- Forms one side of a 1U CubeSat, with two corner rails. Datum: x across and y outward from the centreline, z up from the feet.
- Deployer guides: rail faces at x ±50 and y 50, height 113.5 mm, rails at least 8.5 wide, long edges R1 or more. 300 N down each rail.
- End frames at z 6 to 13 and 98 to 106, faces at y 45, corners at x ±45, y 43. Each has a slot 10.1 wide and 3 deep at x 0, and M2.5 threads at x ±11 and ±23.
- Boards between them: corners at x ±47.95, y 45.1.
- Solar panel, 82.6 wide, on y 49: M2.5 screws at x ±38.5. All M2.5 heights: z 9.5 and 101.5.
- Sprung pin in each foot at x ±45.75, y 45.75: head 3.35, stem 2, 4 mm clip landing at z 13.
- Switches against y 46.2: M1.6 screws at x ±35.05 and ±39.05, z 22.4.
- Antenna release board under the lower bar, its top at z 6, x -41.3 to -29.9 (left, seen from outside): 1 mm of air above it, so that the bar draws no heat off its burn resistors.
- Ten a year.

The board corners lie inside the rail squares, so the rails are hollowed from within to an L with legs 1.7 and 2 mm thick. That leaves 0.35 mm beside each corner. The weakest section, at the clip's landing, is 24 mm²: 300 / 24 = 12.5 MPa on average, far below yield.

I mill rails and cross bars as one piece from 6061-T6 plate, so no joint lies between the two sliding faces. Ten a year don't pay for an extrusion die. Hard anodising protects the rails against the guides.

The cross bars are 4 mm thick. A 10 mm key on each enters the end frame's slot and locates it, and eight countersunk screws sit flush with the panel's seat. Tabs in the lower corners carry the switches. Plain rectangles would meet the lower bar (x ±32) and the feet (x ±41.5) at z 13 in sharp inside corners 1.8 mm deep, which a cutter can't make. So the window's R3.2 runs on through the tab's full depth at x ±32, and the corners at x ±41.5 have R1.6, which ends 0.65 mm short of the clip.

The channel's R1.6 corner would lift the clip's edge, so the wall is relieved there to x 48.8 with R1.1, and the clip lands flat.

The part in CadQuery (millimetres):

```python
"""Side frame. Two rails joined by two cross bars, in place on the front face: outward is -y here."""

import math
import cadquery as cq

HALF = 50  # the rails' outer faces from the middle
HEIGHT = 113.5
RAIL = 8.5
RAIL_IN = HALF - RAIL
RAIL_EDGE_R = 1  # on all three long edges of the two faces that slide in the deployer
RAIL_END_CHAMFER = 0.5
SEAT = 49  # the side panels lie on this
FLOOR_Z, DECK_Z = 6, 106  # underside of the bottom frame, top of the top frame
BOTTOM_T, TOP_T = 7, 8  # end frames and cross bars
BAY_Z0, BAY_Z1 = FLOOR_Z + BOTTOM_T, DECK_Z - TOP_T
BAR_IN = 45  # the cross bars' inner face
EAR_SEAT = 43.2  # recess in the feet for the end frames' corners
CHANNEL_X, CHANNEL_Y = 48.3, 48  # the rails are hollowed to an L for the boards' corners
POCKET_R = 1.6
LEAD_IN = 0.4  # on the recesses, the keys and their slots
CLIP_SEAT_X, CLIP_SEAT_H, CLIP_SEAT_R = 48.8, 3, 1.1  # the channel's corner is relieved, so that a plunger's clip lands flat
WINDOW_R = 3.2
KEY_W = 10
KEY_H = 1.2
FRAME_SCREW_X = (-23, -11, 11, 23)
SWITCH_TAB_X, SWITCH_TAB_Y, SWITCH_TAB_Z = 32, 46.2, 24.5  # a tab in each lower corner can carry a separation switch
FOOT = HALF - RAIL / 2  # the middle of a rail's end
M1_6, M2_5 = 1.6, 2.5
CLEAR = {M2_5: 2.7}
SINK_D = 5.6  # ISO 10642 M2.5
PANEL_Z = 55.5
PANEL_SCREW_V = 46
FRONT_SCREW_U = 38.5
HINGE_SIDE = 36.5
RELIEF_Y1 = 6.8
RELIEF = 1
EDGE_BREAK = 0.2
SWITCH_HOLE_PITCH = 4
LEVER_HINGE = (-3.3, 4.5)
LEVER_T = 0.2
LEVER_PRESSED = 4
PLUNGER_STROKE = 2.6
PLUNGER_BORE, PLUNGER_BORE_DEEP, PLUNGER_GUIDE = 3.5, 10, 2.1
PLUNGER_STEM_D = 2
CLIP_Z = BAY_Z0 + PLUNGER_STROKE
PLUNGER_L = CLIP_Z + 1.3
PLUNGER_ON_LEVER = 12  # from the lever's hinge
FROM_BELOW = cq.Plane(origin=(0, 0, 0), xDir=(1, 0, 0), normal=(0, 0, -1))
cos, tan = (lambda a, f=f: f(math.radians(a)) for f in (math.cos, math.tan))
SCREW_Z = (PANEL_Z - PANEL_SCREW_V, PANEL_Z + PANEL_SCREW_V)
lever_rise = lambda run: run * tan(LEVER_PRESSED) + LEVER_T / 2 / cos(LEVER_PRESSED)
SEPARATION_SWITCH = (PLUNGER_ON_LEVER - FOOT + LEVER_HINGE[0], PLUNGER_L + lever_rise(PLUNGER_ON_LEVER + PLUNGER_STEM_D / 2 - EDGE_BREAK) + LEVER_HINGE[1])  # x, z
switch_holes = lambda at: [(round(at[0] + s * SWITCH_HOLE_PITCH / 2, 2), round(at[1], 2)) for s in (-1, 1)]
TAB_HOLES = [(s * x, z) for s in (1, -1) for x, z in switch_holes(SEPARATION_SWITCH)]

inside = lambda y, z=0: cq.Workplane("XZ", origin=(0, -y, z))  # x across, z up, at y in front of the middle


def window_opening():
    half = [(SWITCH_TAB_X, BAY_Z0), (SWITCH_TAB_X, SWITCH_TAB_Z), (RAIL_IN, SWITCH_TAB_Z), (RAIL_IN, BAY_Z1)]
    return (
        inside(SEAT)
        .polyline(half + [(-x, z) for x, z in half[::-1]])
        .close()
        .extrude(-RAIL)
        .edges("|Y")
        .edges("<Z or <X or >X")
        .fillet(WINDOW_R)
    )


frame = (
    cq.Workplane("XY")
    .pushPoints([(FOOT, -FOOT), (-FOOT, -FOOT)])
    .rect(RAIL, RAIL)
    .extrude(HEIGHT)
    .edges("|Z")
    .filter(lambda e: max(abs(e.Center().x), abs(e.Center().y)) > FOOT + RAIL / 4)
    .fillet(RAIL_EDGE_R)
    .faces("<Z or >Z")
    .edges()
    .chamfer(RAIL_END_CHAMFER)
)

for x, z0, z1, y, r in ((CHANNEL_X, FLOOR_Z, DECK_Z, EAR_SEAT, POCKET_R), (CHANNEL_X, BAY_Z0, BAY_Z1, CHANNEL_Y, POCKET_R),
                        (CLIP_SEAT_X, BAY_Z0, BAY_Z0 + CLIP_SEAT_H, CHANNEL_Y, CLIP_SEAT_R)):
    frame = frame.cut(inside(y, (z0 + z1) / 2).rect(2 * x, z1 - z0).extrude(-RAIL).edges("|Y").fillet(r))

# lead-in of the recesses
lead_in = (
    cq.Sketch()
    .rect(2 * (CHANNEL_X + LEAD_IN), DECK_Z - FLOOR_Z + 2 * LEAD_IN)
    .vertices()
    .fillet(POCKET_R + LEAD_IN)
)
frame = frame.cut(inside(RAIL_IN, (FLOOR_Z + DECK_Z) / 2).placeSketch(lead_in).extrude(LEAD_IN, taper=45))

for z, high in ((FLOOR_Z, BOTTOM_T), (BAY_Z1, TOP_T)):
    at = cq.Workplane("XY", origin=(0, -SEAT, z))
    bar = at.box(2 * RAIL_IN, SEAT - BAR_IN, high, centered=(True, False, False), combine=False)
    key = (
        cq.Workplane("XY", origin=(0, -SEAT, z))
        .box(KEY_W, SEAT - BAR_IN + KEY_H, high, centered=(True, False, False))
        .edges("|Z and >Y")
        .chamfer(LEAD_IN)
    )
    frame = frame.union(bar).union(key)

# relief over a release board
frame = frame.cut(
    cq.Workplane("XY", origin=(-RAIL_IN, -SEAT, FLOOR_Z))
    .box(RAIL_IN - HINGE_SIDE + RELIEF_Y1, SEAT - BAR_IN, RELIEF, centered=False)
)

# the window's rounded corners
window = window_opening()
web = (
    inside(SEAT, (BAY_Z0 + BAY_Z1) / 2)
    .rect(2 * RAIL_IN, BAY_Z1 - BAY_Z0)
    .extrude(CHANNEL_Y - SEAT)
    .cut(window)
)

# tabs for the separation switches, their roots rounded for the cutter
channels = (  # the channels beside them
    inside(SEAT, (BAY_Z0 + BAY_Z1) / 2)
    .pushPoints([(-FOOT, 0), (FOOT, 0)])
    .rect(RAIL, BAY_Z1 - BAY_Z0)
    .extrude(-RAIL)
    .edges("|Y")
    .fillet(POCKET_R)
)
tabs = (
    inside(SEAT, (BAY_Z0 + SWITCH_TAB_Z) / 2)
    .rect(2 * FOOT, SWITCH_TAB_Z - BAY_Z0)
    .extrude(SWITCH_TAB_Y - SEAT)
    .cut(window)
    .cut(channels)
)
frame = frame.union(web).union(tabs)

frame = (
    frame.copyWorkplane(inside(SEAT))
    .pushPoints([(x, z) for x in FRAME_SCREW_X for z in SCREW_Z])
    .cskHole(CLEAR[M2_5], SINK_D, 90)
    .pushPoints([(s * FRONT_SCREW_U, z) for s in (-1, 1) for z in SCREW_Z])
    .hole(M2_5)
    .pushPoints(TAB_HOLES)
    .hole(M1_6)
)
frame = (
    frame.copyWorkplane(cq.Workplane(FROM_BELOW))
    .pushPoints([(-FOOT, FOOT), (FOOT, FOOT)])
    .hole(PLUNGER_BORE, PLUNGER_BORE_DEEP)
    .pushPoints([(-FOOT, FOOT), (FOOT, FOOT)])
    .hole(PLUNGER_GUIDE, BAY_Z0)
)

result = frame
```
